An idler wheel is a stack of three plastic discs, and something has to centre them on each other and pass the belt's load from the middle one to the two outer ones, which hold the bearings. The middle disc is 19 mm thick with a 26 mm bore. Each outer disc has a 23 mm bore, 4.7 mm deep, ending at the bearing. Screws near the rim clamp the stack. Through the centre passes a fixed tube of 18.2 mm, which the turning part must not touch in use. Belt pull, weight and a skidding turn bring up to 790 N across the axis to one outer disc. The yearly need is 120.

I turn this from 6061 aluminium bar. Turning holds the push fits, and aluminium keeps so thin a ring stiff.

A rib of 25.95 mm carries the middle disc, and ends of 22.95 mm carry the outer ones, each with 0.05 mm of play for a push fit. The rib is 18.6 mm long, 0.4 less than the disc, so the rim screws clamp plastic on plastic and not on the hub. Its 1.5 mm shoulders are shut in between the outer discs, so the hub needs no fastener.

Overall it is 27 mm long. Each end stands 4 mm into its disc and stops 0.7 mm short of the bearing. With the chamfer off, 3.5 mm carries 790 N even if the clamped faces give no grip: 790 / (22.95 x 3.5) = 9.8 MPa, which the plastic bears for the moments of a skid.

The bore is 19 mm, leaving 0.4 mm round the tube and a wall of 2 mm at the ends. Chamfers of 0.5 mm lead the discs on.

The model, in CadQuery:

```python
"""Idler hub. The middle disc sits on its rib and an outer disc on each end: it centres the three and carries the belt's pull from the middle one to the others."""

import cadquery as cq

DISC_BORE, IDLER_BORE, PILOT_PLAY = 23, 26, 0.05  # the discs are a push fit on their pilots
IDLER_HUB_L, IDLER_RIB_L = 27, 18.6
HUB_BORE = 19
LEAD_IN = 0.5
HUB_SPIGOT_D, IDLER_RIB_D = DISC_BORE - PILOT_PLAY, IDLER_BORE - PILOT_PLAY


def ribbed_sleeve(d, length, rib_d, rib_l, bore):
    rib = cq.Workplane("XY").cylinder(rib_l, rib_d / 2).edges("%CIRCLE").chamfer(LEAD_IN)
    return (
        cq.Workplane("XY")
        .cylinder(length, d / 2)
        .union(rib)
        .faces(">Z")
        .workplane()
        .hole(bore)
        .faces("<Z or >Z")
        .edges()
        .chamfer(LEAD_IN)
    )


IDLER_HUB = dict(d=HUB_SPIGOT_D, length=IDLER_HUB_L, rib_d=IDLER_RIB_D, rib_l=IDLER_RIB_L, bore=HUB_BORE)

result = ribbed_sleeve(**IDLER_HUB)
```
